A stainless M12 screw, turned by hand, carries a machine's slider through this nut. The slider offers a 20 mm thick plate with an 18 mm bore through it on the screw's axis, and two M4 threads, 9.5 deep, in its underside, 14 mm to the left and right of that axis. A vertical plate hangs below the same underside, its face 16 mm in front of the axis. An air manifold on the slider's rear also reaches below it, its face 18 mm behind the axis. The nut bears 72 N of weight all the time and 480 N upward in a fault, and it's turned only when a new job is set up. Yearly need: 60.

Stainless on stainless would gall, so the nut is brass C360, turned and tapped in one chucking. The M12 thread runs through its full 18 mm.

I put the flange below the slider's plate, so the weight rests on the flange and the two M4 screws carry only the upward fault: 240 N each, or 27 MPa in an M4. A 17.95 mm shank, 14 long, centres the nut in the 18 mm bore.

The flange is 38 mm across to give the screws at 14 mm room, but a full circle of 19 mm radius would hit the hanging plate 16 mm away and the manifold 18 mm away. Two flats, 28 apart, leave 2 mm in front and 4 mm behind.

CAD program (FreeCAD, mm):

```python
"""Height nut."""

import FreeCAD as App
import Part
from FreeCAD import Vector

BOTH = (-1, 1)
CLEARANCE = {3: 3.4, 4: 4.5, 5: 5.5, 6: 6.6, 8: 9}
PLAY = 0.05  # off the shaft in running and locating fits
LEAD = 0.5  # lead-in chamfer
HEIGHT_THREAD = 12
HEIGHT_NUT_D, HEIGHT_NUT_L, HEIGHT_NUT_FLANGE_D, HEIGHT_NUT_FLANGE, HEIGHT_NUT_X, HEIGHT_NUT_FLATS = 18, 14, 38, 4, 14, 28


def section(*corners):
    """Half section of a turned piece, from corners (diameter, z) or (diameter, z, chamfer)."""
    spots, points = [Vector(0, c[0] / 2, c[1]) for c in corners], []
    for k, corner in enumerate(corners):
        here, near = spots[k], (spots[k - 1], spots[(k + 1) % len(spots)])
        points += [here + (p - here).normalize() * corner[2] for p in near] if len(corner) > 2 else [here]
    return Part.Face(Part.makePolygon(points + points[:1]))


def hole(x, d, depth):
    return Part.makeCylinder(d / 2, depth, Vector(x, 0, -depth))


def flats(across, z0, z1, sides=BOTH):
    """Flats that face along y."""
    return [Part.makeBox(30, 10, z1 - z0, Vector(-15, j * (across / 2 + 5) - 5, z0)) for j in sides]


profile = section((HEIGHT_THREAD, -HEIGHT_NUT_FLANGE), (HEIGHT_NUT_FLANGE_D, -HEIGHT_NUT_FLANGE), (HEIGHT_NUT_FLANGE_D, 0),
                  (HEIGHT_NUT_D - PLAY, 0), (HEIGHT_NUT_D - PLAY, HEIGHT_NUT_L, LEAD), (HEIGHT_THREAD, HEIGHT_NUT_L))
nut = profile.revolve(Vector(0, 0, 0), Vector(0, 0, -1), 360)
nut = nut.cut([hole(i * HEIGHT_NUT_X, CLEARANCE[4], HEIGHT_NUT_FLANGE) for i in BOTH])
nut = nut.cut(flats(HEIGHT_NUT_FLATS, -HEIGHT_NUT_FLANGE, 0))

result = nut.removeSplitter()
Part.show(result)
```
